A lever that locks a lamp clamp onto truss tube. A knob on a swinging bolt pushes its tail; its finger presses the tube into a V.

Positions are (out, down) in mm from its pivot, with the tube on the negative side.

- Pivot: 10 mm spring pin, up to 10.8 mm before fitting, between cheeks 24 mm apart.
- Tube centres: 51 mm tube at (-38.5, 11.8), 38 mm tube at (-38.5, 1.3). The fixed hook's tip is near (-66, 3).
- Open, it lets a 51 mm tube pass. A 48 to 51 mm tube that settles should swing it shut far enough to be trapped.
- Bolt: 12 mm shank, turning about (5, 46), with an eye 20 mm across and 12 thick. It pulls 2.1 kN through a 24 mm washer on the tail's outer side.
- Return spring round the pivot: 1.4 mm wire, 8.4 mm mean radius, 4.8 to 10.9 mm off the mid-plane, one end bent into the lever at (-8.6, -2.4), the other hooked in the frame's back at (14.6, 7.5).
- Yearly need: 30,000.

The lever has one outline through its width, so it is sawn from a 6061-T6 extrusion and faced to 23.4 mm, 0.3 mm clear of each cheek. Side steps narrow the arm to 22 mm and the hub to 18, which leaves the spring room beside the hub.

The finger's grip has a 25.5 mm radius, to fit the 51 mm tube. The same arc runs on into a heel. With the lever open, the heel stands in the tube's way, so a large tube pushes it aside and brings the finger round.

The tail's outer face is a cylinder of 35.5 mm radius, so the washer bears on a line at any bolt angle. The slot is 12.6 mm wide. It is 20.5 mm long on the inner side, where it takes the eye, and 15 mm further out. From there its ends flare 14° toward the washer, so that no edge catches the thread.

The bore is 10.8 mm with countersinks that lead the pin in. A ring groove and a 2 mm hole hold the spring.

CAD program (CadQuery, mm):

```python
"""Jaw: x runs out and z down from its pivot, so it stands upside down here.

Drawn 8.5 degrees short of fully open; it turns 6 degrees shut to grip a 51 mm tube.
"""

from math import acos, atan2, cos, degrees, hypot, radians, sin

import cadquery as cq

PIVOT_BORE, PIVOT_MOUTH = 10.8, 12  # jaw and eye clear a free pin, and their countersinks lead it in
JAW_W, ARM_W, WEB_W = 23.4, 22, 18
JAW_EDGE_R, RELIEF_R = 1, 1.5
GRIP_R, GRIP_AT = 25.5, (-37.2, 15.6)  # fits a 51 mm tube
HEEL_ANGLE = -50
SADDLE_R, SADDLE_AT = 35.5, cq.Vector(11.8, 0, 44)
SLOT_W, SLOT_ANGLE, SLOT_ROOT, SLOT_FROM = 12.6, 30, -7.5, 19  # placed from the saddle's centre
SLOT_L = 15  # short where it runs through, so that the washer bears close to the tail's root
FLARE_W, FLARE_L, FLARE_ANGLE = 12.5, 17, 14  # its ends open toward the saddle, so that no edge hooks in the thread
MOUTH_L, MOUTH_FLOOR = 20.5, 29  # long on the inner side, where it takes the bolt's eye
COIL_R = 8.4
COIL_TURNS = 3.25
LEG_AT = (14.6, 7.45)
JAW_LEG = 1.5
TANG_R = 1.5
GROOVE_R, GROOVE_W, GROOVE_Y, TANG_HOLE, TANG_DEPTH = 8.5, 3, 4.5, 2, 7


def polar(centre, radius, angle):
    return (centre[0] + radius * cos(radians(angle)), centre[1] + radius * sin(radians(angle)))


def bow(centre, radius, start, end, before, after):
    """Three corners that give an arc from angle start to end; before, after: (length, radius) along its tangents."""
    turn = 90 if end > start else -90
    return [
        (*polar(polar(centre, radius, start), before[0], start - turn), before[1]),
        (*polar(centre, radius / cos(radians(end - start) / 2), (start + end) / 2), radius),
        (*polar(polar(centre, radius, end), after[0], end + turn), after[1]),
    ]


JAW_OUTLINE = [
    *bow(GRIP_AT, GRIP_R, HEEL_ANGLE, 68, (4, 1.2), (7.5, 1.2)),  # heel and finger
    (-12.5, 45.2, 17), (4, 17.5, 16),  # back of the finger, its root
    (32.5, 18.5, 25), (39, 42, 25), (37.5, 51, 6), (37.5, 55.5, 3),  # inside of the tail
    *bow((SADDLE_AT.x, SADDLE_AT.z), SADDLE_R, 12, -44, (4.2, 4), (46, 13)),  # saddle and hub
]
ARM_STEP = [(-5, 0, 0), (6, 40.5, 10.5), (45, 0, 0)]  # walls of the steps in both sides of the jaw
WEB_STEP = [(-33, 0, 0), (-3, 11, 12), (40, 14.5, 0)]
SLOT_WAY = cq.Vector(cos(radians(SLOT_ANGLE)), 0, -sin(radians(SLOT_ANGLE)))
SLOT = cq.Plane(origin=SADDLE_AT, xDir=(0, 1, 0), normal=SLOT_WAY)
COIL_FROM = degrees(atan2(LEG_AT[1], LEG_AT[0]) + acos(COIL_R / hypot(*LEG_AT)))
COIL_TO = COIL_FROM + 360 * COIL_TURNS
TANG_AT = polar(polar((0, 0), COIL_R, COIL_TO), JAW_LEG + TANG_R, COIL_TO + 90)


def rounded(corners):
    """A sketch through the corners, each with its radius."""
    points = [corner[:2] for corner in corners]
    sketch = cq.Sketch().polygon([*points, points[0]])
    for x, y, radius in corners:
        if radius:
            sketch = sketch.reset().vertices(cq.selectors.NearestToPointSelector((x, y, 0))).fillet(radius)
    return sketch.reset()


jaw = (
    cq.Workplane("XZ")
    .placeSketch(rounded(JAW_OUTLINE))
    .extrude(JAW_W / 2)
    .faces("<Y")
    .edges()
    .fillet(JAW_EDGE_R)
)
for wall, width in ((ARM_STEP, ARM_W), (WEB_STEP, WEB_W)):
    relief = (
        cq.Workplane("XZ", origin=(0, -width / 2, 0))
        .placeSketch(rounded([*wall, (wall[-1][0], -20, 0), (wall[0][0], -20, 0)]))
        .extrude(JAW_W)
        .faces(">Y")
        .edges()
        .fillet(RELIEF_R)
    )
    jaw = jaw.cut(relief)
jaw = (
    jaw.copyWorkplane(cq.Workplane("XZ", origin=(0, -WEB_W / 2, 0)))
    .pushPoints([(0, 0)])
    .cskHole(PIVOT_BORE, PIVOT_MOUTH, 90)
    .mirror("XZ", union=True)
)

# the spring's seat
seat = cq.Workplane("XZ", origin=(0, GROOVE_Y, 0))
groove = seat.circle(GROOVE_R + GROOVE_W / 2).circle(GROOVE_R - GROOVE_W / 2).extrude(-JAW_W)
tang_hole = (
    cq.Workplane("XZ", origin=(0, GROOVE_Y, 0))
    .pushPoints([TANG_AT])
    .circle(TANG_HOLE / 2)
    .extrude(TANG_DEPTH)
)
jaw = jaw.cut(groove).cut(tang_hole)

for length, floor in ((MOUTH_L, MOUTH_FLOOR), (SLOT_L, SADDLE_R + 1)):
    slot = (
        cq.Workplane(SLOT)
        .workplane(offset=SLOT_FROM)
        .center(0, SLOT_ROOT + length / 2)
        .slot2D(length, SLOT_W, 90)
        .extrude(floor - SLOT_FROM)
    )
    jaw = jaw.cut(slot)
flare = (
    cq.Workplane(cq.Plane(origin=SADDLE_AT + SLOT_WAY * SADDLE_R, xDir=(0, 1, 0), normal=-SLOT_WAY))
    .center(0, -(SLOT_ROOT + SLOT_L / 2))
    .slot2D(FLARE_L, FLARE_W, 90)
    .extrude(SADDLE_R - MOUTH_FLOOR, taper=FLARE_ANGLE)
)
jaw = jaw.cut(flare)

result = jaw
```
